Duct and motor support of a 12 V server fan, 500,000 a year. Datum: fan axis, z from the outlet face; angles anticlockwise seen from the inlet.

- Host: 40 x 40 x 28 mm, M3 screws on a 32 mm square.
- Rotor: blades 37 mm across, above z 11.4, leaving anticlockwise swirl to recover; hub rim 22.5 mm across at z 7.8. No resonance below 23,000 rpm.
- Bearing tube: 6.6 mm across from z 2.3, collar 7.6 mm at z 3.3 to 4.4. Hold it against 20 N.
- Shaft clip, 4 mm across, goes on sideways below z 2.3; a 19 x 0.1 mm label covers it.
- Board: 19.6 mm across, underside at z 5; pins reach z 4.2 at radius 7.25, at 90 and 180 degrees.
- Index the stator by its slot at -57 degrees: 1.3 mm wide, to radius 4.35 and z 7.
- Four 1 mm leads start at radius 7.8, -57 degrees; secure them against 10 N.
- Air to 60 °C; flame class V-0.

Duct, vanes and motor base have to stay true to one another, so they are one moulding in V-0 PBT with 30% glass, formed round the bearing tube and its collar.

The duct's radius is 18.8 mm at the outlet and grows by 0.5 degrees for draft, which leaves the blades 0.4 mm or more. Recesses between 4 mm flanges avoid thick corners; 6 mm columns remain round the screw holes.

Seven curved vanes, 6.5 mm high, turn the swirl along the axis and end nearly 5 mm below the blades. The base has a 1.8 mm floor, stiffened by seven 1.2 mm ribs that stop 0.8 mm under the board. Its wall ends 1 mm below the hub's rim. A key 1.2 mm wide, up to z 6.8, indexes the stator.

In place of an eighth vane, a strut holds the leads in a 4.2 mm channel under two tabs. A hooked slot, 0.85 mm wide in the outlet flange, then pinches them.

The part in CadQuery (millimetres):

```python
"""Frame."""

from math import cos, radians, sin, sqrt, tan
import cadquery as cq

DRAFT = tan(radians(0.5))
SIDE, DEPTH, CORNER_R, EDGE_R = 40, 28, 4, 0.2
HOLE_PITCH, HOLE_D, HOLE_CHAMFER = 32, 3.5, 0.15
FLANGE, SHELL_R, COLUMN_W, RECESS_R = 4, 22, 6, 0.6
DUCT_R, FLARE_R, FLARE_DEPTH, FLARE_LAND = 18.8, 20.8, 2.5, 0.5
SLOT_FLARE_R, HOLE_LAND_R = 20.2, 2.6  # the flare stops short of the hooked slot, and of a land round each hole
MARK_AT, MARK_D, MARK_DEPTH = (11.7, 18.4), 1.8, 0.1  # ejector marks
FRAME_GATE_AT, FRAME_GATE_D, FRAME_DIMPLE_D, FRAME_DIMPLE_DEPTH = (11.6, 17.7), 1.2, 2.8, 0.5  # the gates break off in dimples; their pips are drawn at their highest
ARROW_Y, ARROW_L, ARROW_W, ARROW_DEPTH = 5.5, 5, 1, 0.2  # flow and rotation
SLOT_W, SLOT_Y, SLOT_MOUTH, SLOT_KNEE, SLOT_END, SLOT_BEND = 1, -18.6, 9.4, 11.2, 14.2, 2.5  # hooked slot for the leads
GRIP_W = 0.85  # in the outlet flange the slot pinches their insulation
VANES, VANE_H, VANE_LEAN, VANE_T, VANE_TAIL, VANE_BOW = 8, 6.5, 4, 1.3, 0.9, 0.6  # one place is the lead strut's
STRUT_ANGLE, STRUT_W, STRUT_H = -57, 6.2, 4.2
CHANNEL_W, CHANNEL_H, WINDOW_R, WINDOW_SPAN = 4.2, 2, 7.1, 46  # the leads' way from the board
KEEPERS, KEEPER_W, KEEPER_REACH, KEEPER_T = ((13, 1), (17, -1)), 2, 3, 0.8  # tabs over the channel: radius and side
BASE_R, BASE_H, BASE_WALL, FLOOR_Z, BOSS_R = 11.1, 6.8, 1, 2, 4.9  # motor base
BASE_RIB_R, BASE_RIB_T, BASE_RIB_TOP = 5.6, 1.2, 4.2  # ribs from boss to wall, one for each vane, keep the motor from rocking at top speed
KEY_R, KEY_W, KEY_TOP = 4.3, 1.2, 6.8  # a rib beside the tube turns board and stator to the window
CLIP_ROOM_R, CLIP_ROOM_H = 5.5, 2.7
LABEL_D = 19
LABEL_SEAT = 0.2
TUBE_D = 6.6
TUBE_BORE = 4.4
COLLAR_D, COLLAR_Z, COLLAR_H = 7.6, 3.3, 1.1  # knurled
BOARD_Z = 5
PAD_R = 7.8


def polar(r, angle, across=0):
    a = radians(angle)
    return r * cos(a) - across * sin(a), r * sin(a) + across * cos(a)


def level(z):
    """A workplane at this height."""
    return cq.Workplane("XY", origin=(0, 0, z))


def about_z(solid, angle):
    return solid.rotate((0, 0, 0), (0, 0, 1), angle)


def turned(*outline):
    """The solid that an outline of (radius, z) sweeps round the axis."""
    return cq.Workplane("XZ").polyline([(-r, z) for r, z in outline]).close().revolve(360, (0, 0, 0), (0, 1, 0))


def ring(bore, outside, z, height):
    return turned((bore / 2, z), (outside / 2, z), (outside / 2, z + height), (bore / 2, z + height))


def sector(inner, outer, middle, span, height):
    """Part of a ring, about the middle angle."""
    start, end = middle - span / 2, middle + span / 2
    return (
        cq.Workplane("XY")
        .moveTo(*polar(inner, start))
        .threePointArc(polar(inner, middle), polar(inner, end))
        .lineTo(*polar(outer, end))
        .threePointArc(polar(outer, middle), polar(outer, start))
        .close()
        .extrude(height)
    )


def at_holes(solid):
    """The solid at each mounting hole."""
    return (
        cq.Workplane("XY")
        .rarray(HOLE_PITCH, HOLE_PITCH, 2, 2)
        .eachpoint(lambda loc: solid.val().moved(loc))
    )


def at_vanes(solid):
    """The solid turned to each vane's place."""
    return cq.Workplane("XY").newObject(
        [about_z(solid, STRUT_ANGLE + k * 360 / VANES).val() for k in range(1, VANES)]
    )


def keeper_boxes(height):
    """A box of this height at each keeper."""
    boxes = (
        cq.Workplane("XY")
        .pushPoints([(r, side * (CHANNEL_W - KEEPER_REACH) / 2) for r, side in KEEPERS])
        .box(KEEPER_W, KEEPER_REACH, height, centered=(True, True, False))
    )
    return about_z(boxes, STRUT_ANGLE)


def vane():
    """A guide vane: it meets the rotor's swirl at its top and turns it along the axis."""
    return (
        cq.Workplane("YZ")
        .moveTo(VANE_LEAN, 0)
        .threePointArc((VANE_LEAN / 2 + VANE_BOW, VANE_H / 2), (0, VANE_H))
        .lineTo(VANE_T, VANE_H)
        .threePointArc((VANE_T + VANE_LEAN / 2 + VANE_BOW, VANE_H / 2), (VANE_TAIL + VANE_LEAN, 0))
        .close()
        .extrude(SIDE / 2)
        .intersect(ring(2 * BASE_R - BASE_WALL, 2 * DUCT_R + BASE_WALL, 0, BASE_H))
    )


frame = (
    cq.Workplane("XY")
    .rect(SIDE, SIDE)
    .extrude(DEPTH)
    .edges("|Z")
    .fillet(CORNER_R)
    .faces("<Z or >Z")
    .edges()
    .fillet(EDGE_R)
)

# Recesses between the flanges, beside each corner column
recess_h = DEPTH - 2 * FLANGE
recesses = (
    level(FLANGE)
    .rect(SIDE + 2, SIDE + 2)
    .extrude(recess_h)
    .cut(level(FLANGE).circle(SHELL_R).extrude(recess_h))
)
for diagonal in (45, -45):
    recesses = recesses.cut(about_z(level(FLANGE).rect(2 * SIDE, COLUMN_W).extrude(recess_h), diagonal))
recesses = (
    recesses.edges("|Z")
    .edges(cq.selectors.BoxSelector((-SIDE / 2, -SIDE / 2, 0), (SIDE / 2, SIDE / 2, DEPTH)))
    .fillet(RECESS_R)
)
lead_room = (  # the leads pass under one column
    level(FLANGE)
    .center(SLOT_KNEE + SIDE / 4, SLOT_Y - FLANGE / 2)
    .rect(SIDE / 2, FLANGE)
    .extrude(recess_h)
)
frame = frame.cut(recesses).cut(lead_room)

# Duct, and its flared mouth, which the four sides flatten
frame = frame.cut(turned((0, 0), (DUCT_R, 0), (DUCT_R + DEPTH * DRAFT, DEPTH), (0, DEPTH)))
flare_z = DEPTH - FLARE_DEPTH
flare_side = SIDE - 2 * FLARE_LAND
flare = (
    turned((0, flare_z), (DUCT_R, flare_z), (FLARE_R, DEPTH), (0, DEPTH))
    .cut(level(flare_z).center(SIDE / 2, -SIDE / 2).rect(SIDE, SIDE).extrude(FLARE_DEPTH))
    .union(turned((0, flare_z), (DUCT_R, flare_z), (SLOT_FLARE_R, DEPTH), (0, DEPTH)))
    .cut(at_holes(turned((0, flare_z), (HOLE_LAND_R + 0.5, flare_z), (HOLE_LAND_R, DEPTH), (0, DEPTH))))
    .intersect(
        level(flare_z)
        .rect(flare_side - 2 * FLARE_DEPTH * tan(radians(12)), flare_side - 2 * FLARE_DEPTH * tan(radians(12)))
        .workplane(offset=FLARE_DEPTH)
        .rect(flare_side, flare_side)
        .loft()
    )
)
frame = frame.cut(flare)

# Mounting holes, cored from both faces
waist, mouth = HOLE_D / 2, HOLE_D / 2 + DEPTH / 2 * DRAFT
hole = turned((0, 0), (mouth + HOLE_CHAMFER, 0), (mouth, HOLE_CHAMFER), (waist, DEPTH / 2),
              (mouth, DEPTH - HOLE_CHAMFER), (mouth + HOLE_CHAMFER, DEPTH), (0, DEPTH))
frame = frame.cut(at_holes(hole))

# Ejector marks beside the holes, but for the slot's corner
frame = frame.cut(
    level(DEPTH)
    .pushPoints([(sx * x, sy * y) for x, y in (MARK_AT, MARK_AT[::-1]) for sx, sy in ((1, 1), (-1, 1), (-1, -1))])
    .circle(MARK_D / 2)
    .extrude(-MARK_DEPTH)
)

# A dimple round each gate's pip, and arrows on the right side
gate_x, gate_y = FRAME_GATE_AT
frame = frame.cut(
    cq.Workplane("XY")
    .pushPoints([polar(gate_x, 90 * k, gate_y) for k in range(4)])
    .circle(FRAME_DIMPLE_D / 2)
    .circle(FRAME_GATE_D / 2)
    .extrude(FRAME_DIMPLE_DEPTH)
)
arrow = (
    cq.Workplane("YZ")
    .polyline([(-ARROW_L / 2, -ARROW_W / 2), (0, -ARROW_W / 2), (0, -1.5 * ARROW_W), (ARROW_L / 2, 0),
               (0, 1.5 * ARROW_W), (0, ARROW_W / 2), (-ARROW_L / 2, ARROW_W / 2)])
    .close()
    .extrude(-ARROW_DEPTH)
)
frame = frame.cut(arrow.translate((SIDE / 2, ARROW_Y, DEPTH / 2)))
frame = frame.cut(arrow.rotate((0, 0, 0), (1, 0, 0), -90).translate((SIDE / 2, -ARROW_Y, DEPTH / 2)))

# Motor base round the bearing tube, with its ribs and the stator's key; guide vanes and lead strut
inside, lean = BASE_R - BASE_WALL, BASE_H * DRAFT
base = turned((LABEL_D / 2 + 0.2, 0), (BASE_R, 0), (BASE_R - lean, BASE_H), (inside + lean, BASE_H), (inside, FLOOR_Z),
              (WINDOW_R - 0.1, FLOOR_Z), (CLIP_ROOM_R + 0.9, CLIP_ROOM_H + 0.8), (BOSS_R, BOARD_Z), (TUBE_D / 2, BOARD_Z),
              (TUBE_D / 2, CLIP_ROOM_H), (CLIP_ROOM_R, CLIP_ROOM_H), (CLIP_ROOM_R + 0.1, LABEL_SEAT), (LABEL_D / 2 + 0.2, LABEL_SEAT))
rib_l = BASE_R - BASE_WALL / 2 - BASE_RIB_R
rib = (
    level(FLOOR_Z)
    .center(BASE_RIB_R + rib_l / 2, 0)
    .rect(rib_l, BASE_RIB_T)
    .extrude(BASE_RIB_TOP - FLOOR_Z, taper=1)
)
key = about_z(
    level(BOARD_Z)
    .center(TUBE_D / 2, 0)
    .slot2D(2 * (KEY_R - TUBE_D / 2), KEY_W)
    .extrude(KEY_TOP - BOARD_Z),
    STRUT_ANGLE,
).cut(level(BOARD_Z).circle(TUBE_D / 2).extrude(KEY_TOP - BOARD_Z))
base = base.union(at_vanes(rib)).cut(ring(TUBE_BORE, COLLAR_D, COLLAR_Z, COLLAR_H)).union(key)
strut = about_z(
    cq.Workplane("YZ", origin=(inside + 0.1, 0, 0))
    .polyline([(STRUT_W / 2, 0), (STRUT_W / 2 - 0.1, CHANNEL_H + 0.4), (0.5, STRUT_H), (-0.5, STRUT_H),
               (0.1 - STRUT_W / 2, CHANNEL_H + 0.4), (-STRUT_W / 2, 0)])
    .close()
    .extrude(DUCT_R + 0.2 - inside),
    STRUT_ANGLE,
)
frame = frame.union(base).union(at_vanes(vane())).union(strut)

# The leads' way: window in the floor, channel in the strut, hooked slot in both flanges
channel = about_z(
    cq.Workplane("XY").center(PAD_R + SIDE / 4, 0).rect(SIDE / 2, CHANNEL_W).extrude(CHANNEL_H),
    STRUT_ANGLE,
).intersect(cq.Workplane("XY").rect(SIDE, -2 * SLOT_Y).extrude(CHANNEL_H))
frame = frame.cut(channel).cut(sector(WINDOW_R, inside, STRUT_ANGLE, WINDOW_SPAN, FLOOR_Z))

# The slot is drawn from the centre of its bend
bend_l = SLOT_BEND * tan(radians(22.5))
bend_x = SLOT_KNEE + bend_l
mouth_l = (SLOT_KNEE - SLOT_MOUTH) * sqrt(2) - bend_l
end_l = SLOT_END - bend_x
for width, z in ((GRIP_W, 0), (SLOT_W, FLANGE)):
    outer, inner = SLOT_BEND + width / 2, SLOT_BEND - width / 2
    slot = (
        cq.Workplane("XY", origin=(bend_x, SLOT_Y - SLOT_BEND, z))
        .moveTo(*polar(outer, 135, mouth_l))
        .lineTo(*polar(outer, 135))
        .threePointArc(polar(outer, 112.5), (0, outer))
        .lineTo(end_l, outer)
        .threePointArc((end_l + width / 2, SLOT_BEND), (end_l, inner))
        .lineTo(0, inner)
        .threePointArc(polar(inner, 112.5), polar(inner, 135))
        .lineTo(*polar(inner, 135, mouth_l))
        .close()
        .extrude(DEPTH)
    )
    frame = frame.cut(slot)

# Two keepers reach over the channel from opposite sides; the mould forms their backs through windows in the strut
frame = frame.cut(keeper_boxes(STRUT_H)).union(keeper_boxes(KEEPER_T))

result = frame
```
